On the end of a servo motor's shaft sit a glass code disc and a small magnet, each read by a fixed sensor. Your part carries both, and clamps the rear bearing's inner ring to the shaft.

Datum: that ring's rear face, z rearward.
- Shaft stub: 8.02 mm across, ending at z = 4, with an M3 thread 7.5 mm deep. The 10 mm journal before it ends at z = −0.2, just inside the ring.
- Inner ring: 10 mm bore, 15.1 mm outside.
- Disc: 28 mm across, 14 mm bore, 1 mm thick, front face at z = 7.5. It is centred optically on the running shaft, so it needs 0.3 mm of play, then bonded.
- Magnet: 10 × 1.5 mm, on the axis, rear face at z = 9; its field must not be disturbed.
- Fixed screw heads reach z = 3.3 from radius 14 outward.

Speed is 6000 rpm and temperature 100 °C. It must never slip, but any angle will do. Yearly need: 60,000.

Every surface is round and several must run true, so the hub is turned from 6061-T6 bar, which doesn't disturb the magnet's field.

An M3 button-head screw draws it onto the stub. It is of 304 stainless steel, as an ordinary steel head, 0.15 mm under the magnet, would disturb its field. The 8 mm bore has 0.02 mm of interference; at 100 °C aluminium outgrows steel by 8 × 11×10⁻⁶ × 80 = 0.007 mm, so it stays tight. The bore is 4.2 mm deep and the stub only 4, which makes the 13 mm nose bottom on the bearing ring and not on the shaft's end.

Above a 1.5 mm web, a 7.5 mm counterbore hides the screw's head below z = 7.5. The magnet then covers it in a 10.1 mm recess.

The disc rests on a 20 mm flange, 3 mm thick. Its pilot is 13.7 mm across, which leaves the 0.3 mm for centring.

The part in build123d (millimetres):

```python
"""Encoder hub. Its screw draws it tight onto the ground stub, until its nose clamps the rear bearing's inner ring. Any angle will do: the rotor's zero is stored in the encoder's electronics."""

from build123d import *

STUB_D = 8
HUB_NOSE_D, HUB_NOSE_L, HUB_FLANGE_D, HUB_FLANGE_T, HUB_L, HUB_BORE_L, HUB_SCREW_HOLE = 13, 4.5, 20, 3, 9, 4.2, 3.4
HUB_WEB_T = 1.5
HUB_COUNTERBORE = 7.5
DISC_BORE = 14
DISC_PLAY = 0.3
TURN_MAGNET_T = 1.5
TURN_MAGNET_SEAT = 10.1


def section(points):
    """Half a section through the axis, to revolve."""
    return Plane.XZ * Face(Wire.make_polygon([(r, z, 0) for r, z in points]))


DISC_SEAT, MAGNET_SEAT, HUB_PILOT_R = HUB_NOSE_L + HUB_FLANGE_T, HUB_L - TURN_MAGNET_T, (DISC_BORE - DISC_PLAY) / 2
HUB_SCREW_SEAT = HUB_BORE_L + HUB_WEB_T
HUB_NOSE = [(HUB_NOSE_D / 2 - 0.2, 0), (HUB_NOSE_D / 2, 0.2), (HUB_NOSE_D / 2, HUB_NOSE_L), (HUB_FLANGE_D / 2 - 0.2, HUB_NOSE_L), (HUB_FLANGE_D / 2, HUB_NOSE_L + 0.2), (HUB_FLANGE_D / 2, DISC_SEAT)]
HUB_PILOT = [(HUB_PILOT_R - 0.3, HUB_L), (HUB_PILOT_R, HUB_L - 0.3), (HUB_PILOT_R, DISC_SEAT)]
HUB_BORE = [(STUB_D / 2 + 0.3, 0), (STUB_D / 2, 0.3), (STUB_D / 2, HUB_BORE_L), (HUB_SCREW_HOLE / 2, HUB_BORE_L)]
HUB_RECESS = [(TURN_MAGNET_SEAT / 2 + 0.3, HUB_L), (TURN_MAGNET_SEAT / 2, HUB_L - 0.3), (TURN_MAGNET_SEAT / 2, MAGNET_SEAT),
              (HUB_COUNTERBORE / 2, MAGNET_SEAT), (HUB_COUNTERBORE / 2, HUB_SCREW_SEAT), (HUB_SCREW_HOLE / 2, HUB_SCREW_SEAT)]

with BuildPart() as hub:
    revolve(section([*HUB_NOSE, *HUB_PILOT[::-1], *HUB_RECESS, *HUB_BORE[::-1]]), Axis.Z)

result = hub.part
```
